This part hangs one glass insulator from the ball of the unit above, outdoors, and must carry 120 kN; we need 500,000 a year and have no machining to spare. Along the axis from the pole of the ball's R23 bearing face, the glass head (60 mm across, R15 corner) begins at 30.5 mm and its skirt at 90, resting on a soft ring 70 by 80 mm and 2 thick, with at least 2 mm of mortar round the head. The ball, up to 33.3 across and 13.4 high on a 17 mm shank, enters sideways (neck 19.2 to 20.8, entry 14.5 to 16.1 high, room at least 34.5 across and 21.6 high), and opposite the entry a sprung lock, 10 wide and 5.5 high with its top at 21.5, slides in over the ball and, when pulled, parks its 20.6 mm wide tips clear of it.

The seat, the entry step and a mortar-gripping mouth are all undercut, so I cast the cap in ductile iron round cores, lying down and parted through its axis.

The pull draws the ball 7.2 mm from its 15.3 mm entry into an R23 seat. The room is 35.5 mm across and the neck 20, which leaves space for zinc.

In the bell, two tapered ledges about 3 mm deep wedge the mortar inward on the head. That thrust bursts outward, so the mouth carries a bead 86 mm across. At a friction of 0.3 it sees about 130 MPa, against 320 MPa yield. The bell's wall is 5 mm, and an R22 inside corner keeps it from thinning at the shoulder.

The lock runs in a cored slot of 10 by 6.5 mm, with a recess 25 mm wide behind the ball's room for its tips. The iron beside this slot is weakest: an estimated peak near 300 MPa, to be tested.

The model, in CadQuery:

```python
"""Cap. Z runs from the socket's open end to the bell's mouth. The brief's datum, the pole of the seated
ball's R23 face, lies at SEAT_Z, so the brief's heights are 8 mm less than those here."""

import math

import cadquery as cq

NECK_W, ROOM_D, ENTRY_H = 20, 35.5, 15.3
ROOM_CORNER, ENTRY_LIP = 3, 5
SEAT_R, SEAT_Z, ROOM_H = 23, 8, 22.5
SLOT_W, SLOT_H, SLOT_CORNER = 10, 6.5, 1  # guides the clip through the back wall
RECESS_R, RECESS_W, RECESS_H, RECESS_CORNER = 23, 25, 9, 2  # takes the pulled clip's tips
FLOOR_Z = SEAT_Z + ROOM_H
SLOT_TOP = FLOOR_Z - 0.5
SOCKET_R, SOCKET_FRONT, SOCKET_TAPER = 28, 28, 3
SOCKET_CORNER, SOCKET_EDGE, SOCKET_BLEND, ENTRY_EDGE = 13, 10, 15, 4
SHOULDER_FOOT, SHOULDER_R, SHOULDER_Z = (24, 22.5), 39, 49.5
CAP_H, BELL_R, BEAD_R, BEAD_H, BEAD_EDGE = 96, 41, 43, 18, 3
WEB, BELL_WALL, BELL_CORNER = 5, 5, 22  # the inside corner keeps the wall at the shoulder
MOUTH_R, MOUTH_EDGE = 32.5, 1.5
LEDGE_H, LEDGE_PITCH, LEDGE_BLEND = 9, 13, 3  # two tapered ledges trap the cement
LEDGE_Z = CAP_H - LEDGE_PITCH - LEDGE_H
BELL_Z = FLOOR_Z + WEB
RING_ID = 70
RING_T = 2
HEAD_R = 30
CEMENT_BED = 3
SKIRT_Z = CAP_H + RING_T
CLIP_Z = SLOT_TOP - SLOT_H / 2


def outline(points):
    """A face through the points (r, z); a third number rounds that corner."""
    corners = [p[:2] for p in points]
    sketch = cq.Sketch().polygon(corners + corners[:1])
    for r, z, radius in (p for p in points if len(p) == 3):
        nearest = cq.selectors.NearestToPointSelector((r, z, 0))
        sketch = sketch.reset().vertices(nearest).fillet(radius)
    return sketch.reset()


def revolved(points):
    """A solid about Z from its half section."""
    return cq.Workplane("XZ").placeSketch(outline(points)).revolve(360, (0, 0, 0), (0, 1, 0))


BELL = [(0, SHOULDER_FOOT[1]), SHOULDER_FOOT, (SHOULDER_R, SHOULDER_Z, 18), (BELL_R, LEDGE_Z - 2, 8),
        (BEAD_R, CAP_H - BEAD_H, 8), (BEAD_R, CAP_H, BEAD_EDGE), (0, CAP_H)]
BELL_ROOM = [(0, BELL_Z), (HEAD_R + CEMENT_BED, BELL_Z, BELL_CORNER),
             (BELL_R - BELL_WALL, LEDGE_Z, LEDGE_BLEND), (MOUTH_R, LEDGE_Z + LEDGE_H, LEDGE_BLEND),
             (BELL_R - BELL_WALL, LEDGE_Z + LEDGE_PITCH, LEDGE_BLEND), (MOUTH_R, CAP_H, MOUTH_EDGE)]
LIP = [(RING_ID / 2, CAP_H), (RING_ID / 2, SKIRT_Z), (0, SKIRT_Z)]


def is_shoulder_joint(edge):
    """Whether the edge is part of the curved joint between socket and bell."""
    return edge.geomType() != "LINE" and SHOULDER_FOOT[1] < edge.Center().z < SHOULDER_Z - 4


def cap_body():
    """The cap's outside: the D-shaped socket, blended into the bell."""
    return (
        cq.Workplane("XY")
        .moveTo(0, -SOCKET_R)
        .threePointArc((SOCKET_R, 0), (0, SOCKET_R))
        .lineTo(SOCKET_CORNER - SOCKET_FRONT, SOCKET_R)
        .tangentArcPoint((-SOCKET_FRONT, SOCKET_R - SOCKET_CORNER), relative=False)
        .lineTo(-SOCKET_FRONT, SOCKET_CORNER - SOCKET_R)
        .tangentArcPoint((SOCKET_CORNER - SOCKET_FRONT, -SOCKET_R), relative=False)
        .close()
        .extrude(SHOULDER_Z + 10, taper=-SOCKET_TAPER)
        .faces("<Z").edges().fillet(SOCKET_EDGE)
        .union(revolved(BELL))
        .edges().filter(is_shoulder_joint).fillet(SOCKET_BLEND)
    )


def socket_section(height, lip):
    """Half of the room for a ball and its shank, so high under the floor."""
    return (
        cq.Sketch()
        .push([(0, FLOOR_Z - height + SEAT_R)]).circle(SEAT_R).reset()
        .push([(ROOM_D / 4, FLOOR_Z / 2)]).rect(ROOM_D / 2, FLOOR_Z, mode="i").reset()
        .push([(NECK_W / 4, 0)]).rect(NECK_W / 2, 2 * FLOOR_Z).reset()
        .clean()
        .vertices(cq.selectors.NearestToPointSelector((NECK_W / 2, SEAT_Z, 0))).fillet(lip).reset()
        .vertices(">X").fillet(ROOM_CORNER).reset()
    )


body, bell_room = cap_body(), revolved(BELL_ROOM + LIP)
seat, entry = socket_section(ROOM_H, ROOM_CORNER), socket_section(ENTRY_H, ENTRY_LIP)
entry_way = cq.Workplane("YZ").placeSketch(entry).extrude(-BEAD_R).mirror("XZ", union=True)
socket = (
    cq.Workplane("YZ").placeSketch(seat).revolve(360, (0, 0, 0), (0, 1, 0))
    .union(entry_way)
)

recess_x = math.sqrt(RECESS_R**2 - (RECESS_W / 2) ** 2)
slot = (
    cq.Workplane("YZ", origin=(0, 0, CLIP_Z))
    .rect(SLOT_W, SLOT_H).extrude(BEAD_R)
    .edges("|X").fillet(SLOT_CORNER)
)
clip_way = (
    cq.Workplane("XY", origin=(0, 0, SLOT_TOP))
    .moveTo(0, -RECESS_W / 2)
    .lineTo(recess_x, -RECESS_W / 2)
    .threePointArc((RECESS_R, 0), (recess_x, RECESS_W / 2))
    .lineTo(0, RECESS_W / 2)
    .close()
    .extrude(-RECESS_H)
    .edges().fillet(RECESS_CORNER)
    .union(slot)
)


def is_entry_rim(edge):
    """Whether the edge bounds the socket's opening in the bottom or the flat side."""
    box = edge.BoundingBox()
    if box.zmax > 0.1 and box.xmax > -16:
        return False
    middle = cq.Vertex.makeVertex(*edge.positionAt(0.5).toTuple())
    return socket.val().distance(middle) < 0.01


result = (
    body.cut(socket)
    .edges().filter(is_entry_rim).fillet(ENTRY_EDGE)
    .cut(clip_way)
    .cut(bell_room)
)
```
